- Rear end of a stepper motor; carries the rear bearing, an encoder and the electronics' housing.
- Datum: stator's rear face and shaft axis; z rearward, x up.
- Stator: bore 35 H6; air gap 0.08 mm.
- Bearing: 22 x 7, from z 1.5 to 8.5, free to slide. A 21.6 mm wave washer behind it gives 40 N at 1.5 mm high. Radial load 30 N.
- Coil ends: to z 6.8, outside a 36.8 mm circle, inside an octagon 50 mm across flats.
- Four leads rise straight out at x 22.3, in a rubber grommet of 11.9 x 4.4 mm that snaps into a 3.3 mm wall; its barb reaches 1 mm inside. Their 10.4 x 1.8 mm plug passes through first.
- M3 tie screws from the front at (24.8, 15.6) and quarter turns, tips at z 13.4.
- Housing: front face at z 11, bore 51.5; M3 screws at (24.8, -15.6) and quarter turns, tips at z 3.
- Encoder: foot at z 11.8, 14.8 mm spigot; two M3 screws at radius 15, 45 and 225 degrees, tips at z 7.5.
- 10,000 a year.

This piece locates three things, so I start from its turned faces. A 34.99 mm spigot and the bearing pocket are cut in one clamping, which keeps the rotor central in its gap. The pocket's floor lies at 10 mm and gives the washer its 1.5 mm. On the back a 51.4 mm register, 0.8 mm high, centres the housing.

The piece itself is die-cast in A380. The coil room is 8.5 mm deep, 1.7 mm beyond the wire ends, so the grommet's 1 mm barb clears them by 0.7 mm. The leads rise straight into their slot. With its draft that slot narrows to 11.2 x 3.7 mm, which still lets the finished plug through.

All eight outer screws thread into the bell itself, in holes tapped right through its 11 mm, so no nuts are needed. Curved pockets thin the bearing boss, but stop short of the diagonals. There the metal stays solid for the two encoder screws, drilled 8.5 mm deep and threaded for 7.

The model, in CadQuery:

```python
"""Rear bell."""

import math
import cadquery as cq

FRAME = 56.4
RECESS, RECESS_R, LOBE_R = 18.8, 4.7, 2.5  # corner recesses that clear an ISO 4762 M5 head or an ISO 7089 M4 washer
BELL_L = 11
STACK_L = 54
SCREW_X, SCREW_Y = 24.8, 15.6  # tie screws and housing screws stand in two opposite pinwheels
M3 = 3
M3_TAP = 2.5
LEAD_IN = 0.3
STOCK = 0.4  # on each machined face
DRAFT_OUT, DRAFT_IN = 1, 2  # cast walls lean out of the die
CAST_FILLET = 0.8
ROOM, ROOM_R = 25.5, 3  # the bells' eight-sided room for the coil ends
REAR_ROOM_DEPTH = 8.5
SPIGOT_H, SPIGOT_RELIEF = 1, 0.2  # centres each bell in the stator's bore
CORING_R, CORING_W, CORING_ARC, CORING_DEPTH = 14.4, 3, 50, 5.6  # pockets that thin the bearing boss
REGISTER_D = 51.5
REGISTER_H = 0.8
REGISTER_PLAY = 0.1
REAR_HOLE_D = 15
SHEET = 0.5
POLES = 8
BORE = 35
SPIGOT_PLAY = 0.01
LEAD_Y = -22.3
LEAD_PITCH = 2.5
LEAD_TURN = 90
GROMMET_W = 4
BEARING_D = 22
BEARING_W = 7
BEARING_GAP = 3.5
SEGMENT_SHEETS = 22
MAGNET_T = 2
ISOLATOR_T = 2
WAVE_ROOM = 1.5
ENCODER_SCREW_R = 15
ENCODER_SCREW_ANGLE = 45
ENCODER_THREAD, ENCODER_DRILL = 7, 8.5
STACK_AT = BELL_L
REAR_BELL_AT = STACK_AT + STACK_L
SPIGOT_D = BORE - SPIGOT_PLAY
SEGMENT_L = SEGMENT_SHEETS * SHEET
PAIR_L = 2 * SEGMENT_L + MAGNET_T
ROTOR_L = 2 * PAIR_L + ISOLATOR_T
ROTOR_AT = STACK_AT + (STACK_L - ROTOR_L) / 2
WAVE_AT = ROTOR_AT + ROTOR_L + BEARING_GAP + BEARING_W
REAR_POCKET = WAVE_AT + WAVE_ROOM - REAR_BELL_AT
POLE_ANGLE = 360 / POLES
GROMMET_L = 3 * LEAD_PITCH + GROMMET_W


def tan(degrees):
    return math.tan(math.radians(degrees))


def turned(point, degrees):
    c, s = math.cos(math.radians(degrees)), math.sin(math.radians(degrees))
    return point[0] * c - point[1] * s, point[0] * s + point[1] * c


def round_about(point, count):
    return [turned(point, k * 360 / count) for k in range(count)]


TIE_HOLES = round_about((SCREW_X, SCREW_Y), 4)
HOUSING_HOLES = round_about((SCREW_X, -SCREW_Y), 4)
ENCODER_HOLES = round_about(turned((ENCODER_SCREW_R, 0), ENCODER_SCREW_ANGLE), 2)
CLEAR_R = FRAME
BELL_REGISTER_R = (REGISTER_D - REGISTER_PLAY) / 2
REAR_BELL_TURNED = [
    (REAR_HOLE_D / 2, BELL_L + REGISTER_H), (BELL_REGISTER_R - LEAD_IN, BELL_L + REGISTER_H), (BELL_REGISTER_R, BELL_L + REGISTER_H - LEAD_IN),
    (BELL_REGISTER_R, BELL_L), (CLEAR_R, BELL_L), (CLEAR_R, 0), (BORE / 2 + 2, 0), (BORE / 2 + 2, SPIGOT_RELIEF),
    (SPIGOT_D / 2, SPIGOT_RELIEF), (SPIGOT_D / 2, LEAD_IN - SPIGOT_H), (SPIGOT_D / 2 - LEAD_IN, -SPIGOT_H),
    (BEARING_D / 2 + LEAD_IN, -SPIGOT_H), (BEARING_D / 2, LEAD_IN - SPIGOT_H), (BEARING_D / 2, REAR_POCKET), (REAR_HOLE_D / 2, REAR_POCKET)]


def octagon(apothem, radius):
    corner_r = apothem / math.cos(math.pi / POLES)
    return cq.Sketch().regularPolygon(corner_r, POLES, POLE_ANGLE / 2).vertices().fillet(radius).reset()


def motor_outline():
    """The frame's square with its four recessed corners."""
    lobes = "<X or >X or <Y or >Y"
    return (
        cq.Sketch()
        .rect(FRAME, FRAME)
        .rarray(2 * RECESS + FRAME, 2 * RECESS + FRAME, 2, 2)
        .rect(FRAME, FRAME, mode="s")
        .reset()
        .vertices(f"not ({lobes})")
        .fillet(RECESS_R)
        .reset()
        .vertices(lobes)
        .fillet(LOBE_R)
        .reset()
    )


def bell_cores(depth, pocket):
    """What the die hollows out of a bell, from the stack's side (z = 0) outward: the coil room, the bearing pocket and the coring."""
    mouth = -SPIGOT_H - STOCK
    base = (0, 0, mouth)

    ring = SPIGOT_D / 2 + STOCK
    cores = (
        cq.Workplane("XY", origin=base)
        .placeSketch(octagon(ROOM, ROOM_R))
        .extrude(depth - mouth, taper=DRAFT_IN)
        .cut(cq.Workplane(obj=cq.Solid.makeCone(ring, ring + (depth - mouth) * tan(DRAFT_IN), depth - mouth, pnt=cq.Vector(*base))))
        .faces(">Z").edges().fillet(CAST_FILLET)
    )

    inner, outer, half = CORING_R - CORING_W / 2, CORING_R + CORING_W / 2, CORING_ARC / 2
    coring = (
        cq.Workplane("XY", origin=base)
        .moveTo(*turned((outer, 0), -half))
        .threePointArc((outer, 0), turned((outer, 0), half))
        .threePointArc(turned((CORING_R, CORING_W / 2), half), turned((inner, 0), half))
        .threePointArc((inner, 0), turned((inner, 0), -half))
        .threePointArc(turned((CORING_R, -CORING_W / 2), -half), turned((outer, 0), -half))
        .close()
        .extrude(CORING_DEPTH - mouth, taper=DRAFT_IN)
        .faces(">Z").edges().fillet(CAST_FILLET)
    )
    for k in range(4):
        cores = cores.union(coring.rotate((0, 0, 0), (0, 0, 1), 90 * k))

    seat, deep = BEARING_D / 2 - STOCK, pocket - STOCK - mouth
    bearing = (
        cq.Workplane(obj=cq.Solid.makeCone(seat, seat - deep * tan(DRAFT_IN), deep, pnt=cq.Vector(*base)))
        .faces(">Z").edges().fillet(CAST_FILLET)
    )
    return cores.union(bearing)


def rear_bell_casting():
    back = BELL_L + REGISTER_H + STOCK
    register_r = BELL_REGISTER_R + STOCK
    register = cq.Solid.makeCone(
        register_r, register_r - REGISTER_H * tan(DRAFT_IN), REGISTER_H, pnt=cq.Vector(0, 0, back - REGISTER_H))
    spigot = cq.Workplane("XY", origin=(0, 0, -STOCK - SPIGOT_H)).circle(BORE / 2 + 2).extrude(SPIGOT_H)
    hole_r, hole_l = REAR_HOLE_D / 2 - STOCK, back - REAR_POCKET + STOCK
    rear_hole = cq.Solid.makeCone(hole_r - 0.15, hole_r, hole_l, pnt=cq.Vector(0, 0, back - hole_l))
    grommet = (
        cq.Workplane(cq.Plane(origin=(0, 0, back), xDir=(-1, 0, 0), normal=(0, 0, -1)))
        .center(0, LEAD_Y)
        .slot2D(GROMMET_L, GROMMET_W)
        .extrude(back - REAR_ROOM_DEPTH, taper=DRAFT_IN)
        .rotate((0, 0, 0), (0, 0, 1), LEAD_TURN)
    )
    return (
        cq.Workplane("XY", origin=(0, 0, -STOCK))
        .placeSketch(motor_outline())
        .extrude(BELL_L + 2 * STOCK, taper=DRAFT_OUT)
        .union(cq.Workplane(obj=register))
        .union(spigot)
        .cut(bell_cores(REAR_ROOM_DEPTH, REAR_POCKET))
        .cut(cq.Workplane(obj=rear_hole))
        .cut(grommet)
    )


machined = cq.Workplane("XZ").polyline(REAR_BELL_TURNED).close().revolve(360, (0, 0, 0), (0, 1, 0))

result = (
    rear_bell_casting()
    .intersect(machined)
    .faces(">Z").workplane(origin=(0, 0, 0))
    .pushPoints(TIE_HOLES + HOUSING_HOLES).hole(M3)
    .pushPoints(ENCODER_HOLES).hole(M3, ENCODER_THREAD)
    .pushPoints(ENCODER_HOLES).hole(M3_TAP, ENCODER_DRILL)
)
```
